Design the housing for an oval driving lamp that hangs under the roof's light bar. Take the lamp's tilt axis as the datum.

Two steel tabs hold it, with inner faces 216 mm apart, each by an M6 x 12 screw on that axis; the tabs are 3 mm thick. The screws will be undone often to re-aim the lamp. The bar is a 25 mm tube, 81 mm above the axis and 14 behind it, and the lamp's lead, 4 mm thick, drops straight down from it. The lamp insert has an oval face of 195 x 127 mm that rests on the housing's front edge 24 mm ahead of the axis and is glued to it, and a body reaching 45 mm behind the axis. It weighs 0.7 kg. The vehicle's roof is about 105 mm below. Sun, sand and branches; 24 a year.

A closed oval bowl with side bosses would need a costly mould for 24 pieces a year. Printed in PA12 powder it needs none, and the nylon is tough enough for branches. It is painted afterwards.

The shell is half an egg, 200 x 132 mm outside with a 3 mm wall, running back 105 mm from the axis, which leaves room behind the lamp for its lead. The front is cut off flat at 24 mm, and the lamp's face rests on that edge. The height is as much as the bar allows: about 3 mm stays free under the tube.

On the tilt axis a 20 mm boss on each side brings the width to 216 mm, so the tabs bear on it directly. Plastic threads would wear out with re-aiming, so the bosses have 8 mm holes for brass M6 inserts, set in with heat. The usual M6 insert wants that size; a 7 mm hole would be 1 mm too tight. The boss keeps 6 mm of wall round it. A slot in the top, 6 mm wide and 30 mm long fore and aft, takes the lead straight from the bar; its middle lies 14 mm behind the axis. A round 6 mm hole would work only near level aim: it would move 1.2 mm with each degree of tilt, and the 4 mm lead can't turn in the 3 mm under the tube, so it would be nipped after two or three degrees. The slot gives the lead 13 mm each way from its middle, which frees 10 degrees each way; the shell itself meets the tube at about 13 degrees nose down.

The model, in CadQuery:

```python
"""Roof lamp shell. z forward from its screws, y down: half an egg, open in front."""

import math
import cadquery as cq

ROOF_LAMP = (100, 66)
LAMP_PIVOT = 14


def egg(inset):
    a, b, c = ROOF_LAMP[0] - inset, ROOF_LAMP[1] - inset, 105 - inset
    shares = [(math.cos(t), math.sin(t)) for t in map(math.radians, (-15, 0, 15, 30, 45, 60, 72, 82, 87))]
    return cq.Workplane(obj=cq.Solid.makeLoft([
        cq.Wire.makeEllipse(
            a * size, b * size, cq.Vector(0, 0, -c * depth), cq.Vector(0, 0, 1), cq.Vector(1, 0, 0)
        )
        for size, depth in shares
    ]))


def rod(d, x, length):
    return cq.Workplane("YZ", origin=(x, 0, 0)).circle(d / 2).extrude(length)


shell = (
    egg(0)
    .union(rod(20, -(ROOF_LAMP[0] + 8), 2 * ROOF_LAMP[0] + 16))
    .cut(egg(3))
    .cut(cq.Workplane("XY", origin=(0, 0, 24)).box(240, 160, 16, centered=(True, True, False)))
)
for side in (-1, 1):
    shell = shell.cut(rod(8, side * 90, side * 20))  # for heat-set inserts M6

# the lead comes down from the bar, and stays free as the lamp tilts
lead = cq.Workplane("XZ", origin=(0, -50, -LAMP_PIVOT)).slot2D(30, 6, 90).extrude(20)

result = shell.cut(lead)
```
